- Seals round a syringe needle while sample is injected into a valve at about 1 bar, so that liquid does not run back along the needle.
- Needle: steel, 0.72 mm across, square-ended. It is pushed through by hand, stops on a ceramic face, and is pulled out after each filling.
- Datum: the ceramic face. The seal's seat is a 1.8 mm hole in a plastic rotor, with its floor 0.6 mm in front of the datum. A 0.8 mm hole in the floor passes the needle.
- A steel tube, 1.6 mm outside and 0.9 mm bore, enters the seat loosely from the front. Its end stands 2.56 mm from the datum and shuts the seal in. As the seal wears, the user pushes the tube further in, by up to 0.8 mm.
- Contact with water, methanol, ethanol and acetonitrile at 4 to 80 °C.
- One per valve, 3,000 a year.

PTFE suits this sleeve because it is inert in all four liquids, slides easily on steel and flows under pressure. The last point is used here: when the tube is pushed in, the sleeve shortens and closes on the needle again.

The bore is drilled to 0.70 mm, and the press fit in the seat closes it to 0.64 mm at most. That is at least 0.08 mm under the needle, so it grips from the first use. The sleeve is 2.0 mm long in a space of 1.96 mm, so the tube holds it with 0.04 mm of squeeze. Outside it measures 1.86 mm for a 1.8 mm hole. That press fit closes the leak path round the outside and keeps the sleeve in place when the needle is withdrawn.

A square needle tip could catch on the sleeve's edge. The needle's edge can lie 0.45 mm from the tube's axis, and the tube can sit 0.1 mm off centre in the seat. A 60° lead-in with a 1.1 mm mouth would just cover that 0.55 mm, but the press fit moves the sleeve's wall in by at least 0.03 mm all round. In the seat that mouth would be at most 1.04 mm across, and a tip at the limit could land on the rim, 0.03 mm outside it. The mouth is therefore 1.25 mm. Even if all the PTFE that the press fit and the tube's squeeze displace goes inward, about 1.14 mm stays open in the seat, which clears the tip by 0.02 mm on each side. The tube still bears on at least 0.1 mm of rim all round. That clearance is for the sleeve as fitted: pushing the tube in for wear narrows the mouth further, and after about 0.1 mm of push a tip at the limit could catch again. If the needle does catch, it must not be forced, and the sleeve needs replacing. The sleeve is turned from rod and drilled.

CAD program (FreeCAD, mm):

```python
"""Needle seal. Shut in its seat by the steel tube; pushing the tube further in with a needle in place closes it on the needle.

z = 0 is the front face, where the needle enters; the rear face, z = -2, lies on the seat's floor, 0.6 mm in front of the ceramic face.
"""

import math

import FreeCAD as App
import Part
from FreeCAD import Vector

SOFT_PRESS = 0.06  # interference of a turned polymer piece
NEEDLE_SEAL_D = 1.8
NEEDLE_SEAL_L = 2
NEEDLE_SEAL_BORE = 0.7
NEEDLE_SEAL_MOUTH, NEEDLE_SEAL_LEAD = 1.25, 60  # lead-in for the square tip; the press fit and squeeze leave about 1.14 of the mouth
DOWN = Vector(0, 0, -1)

seal = Part.makeCylinder((NEEDLE_SEAL_D + SOFT_PRESS) / 2, NEEDLE_SEAL_L, Vector(0, 0, 0), DOWN)
bore = Part.makeCylinder(NEEDLE_SEAL_BORE / 2, NEEDLE_SEAL_L, Vector(0, 0, 0), DOWN)
lead_depth = NEEDLE_SEAL_MOUTH / 2 / math.tan(math.radians(NEEDLE_SEAL_LEAD / 2))
lead = Part.makeCone(NEEDLE_SEAL_MOUTH / 2, 0, lead_depth, Vector(0, 0, 0), DOWN)
seal = seal.cut(bore).cut(lead)

result = seal
Part.show(result)
```
